Between the folding hinge and the motor pod of each drone arm we need a straight connecting member. With four arms and 100 machines, that makes 400 a year.

Both neighbours have 35.1 mm round bores on one axis. Measured from the hinge's meeting face, the hinge's bore ends in a shoulder at 13 mm and its mouth is at 59 mm. On the shoulder lies the 1.5 mm flange of a lead guide, which the member's end must hold in place. The pod's bore runs from 189 mm to a stop at 233 mm. The hinge half has M4 threads on top at 28 mm, on both sides at 50 mm, and underneath at 38 and 50 mm. The pod has an M3 thread on top at 219 mm.

The rotor, at 285 mm, lifts with up to 121 N. Three coiled leads run through the inside and need 31.4 mm of bore. Short screws must not reach far into that space. The arm gets wet with pesticide.

Bending governs. At the hinge's mouth the moment is 121 N x 226 mm = 27 N·m. A 35 x 1.5 mm tube has a section modulus of 1,270 mm³, so the stress is 22 MPa, low for phenolic laminate.

The 32 mm bore leaves the coiled leads 0.3 mm at the tightest place. A 2.5 mm wall would leave only 30 mm, too little for them.

Laminate tube comes ready made, bonds well and doesn't corrode. Carbon fibre would be stiffer but costs more. The piece is sawn to 218.5 mm, the distance from the lead guide's flange, whose outer face is at 14.5 mm, to the pod's stop.

Five 4.1 mm holes for the hinge's screws and one of 3.1 mm for the pod's are drilled in a jig. They fit closely because they set the rotor upright. Each goes through one wall only, and all lie inside the neighbours' bores, so the free length between them has no holes.

The model, in build123d:

```python
"""Arm tube. It runs along x from its hinge end, which lies 14.5 mm from the hinge's meeting face; z is up."""

from build123d import *

REACH = 600  # centre to rotor axis
CLOSE = {3: 3.1, 4: 4.1}  # holes in which a screw or a dowel sets a piece's place
HINGE_R = 315
FLANGE_T = 11
SLEEVE_L = 48
SLEEVE_DEPTH = 46
CROSS_BOLT_X, SIDE_BOLT_X = 28, 50
CATCH_SCREWS = (38, 50)
GUIDE_FLANGE = 1.5
TUBE_D, TUBE_WALL = 35, 1.5
TUBE_START = HINGE_R + FLANGE_T + SLEEVE_L - SLEEVE_DEPTH + GUIDE_FLANGE
TUBE_STOP = -52
LOCATOR_X = -66
TUBE_L = REACH + TUBE_STOP - TUBE_START
X, Y, Z = Vector(1, 0, 0), Vector(0, 1, 0), Vector(0, 0, 1)
ON_FLOOR = (Align.CENTER, Align.CENTER, Align.MIN)


def facing(point, way):
    return Location(Plane(origin=point, z_dir=way))


def boss(points, way, d, length, mode=Mode.ADD):
    with Locations(*[facing(p, way) for p in points]):
        Cylinder(d / 2, length, align=ON_FLOOR, mode=mode)


def hole(points, way, d, depth):
    boss(points, way, d, depth, Mode.SUBTRACT)


TUBE_SCREWS = ((CROSS_BOLT_X, Z), (SIDE_BOLT_X, Y), (SIDE_BOLT_X, -Y), *((x, -Z) for x in CATCH_SCREWS))
TUBE_HOLES = (*((HINGE_R + x - TUBE_START, side, CLOSE[4], 4) for x, side in TUBE_SCREWS), (REACH + LOCATOR_X - TUBE_START, Z, CLOSE[3], 4))

with BuildPart() as part:
    boss([(0, 0, 0)], X, TUBE_D, TUBE_L)
    hole([(0, 0, 0)], X, TUBE_D - 2 * TUBE_WALL, TUBE_L)
    for x, side, d, depth in TUBE_HOLES:
        hole([X * x + side * TUBE_D / 2], -side, d, depth)

result = part.part
```
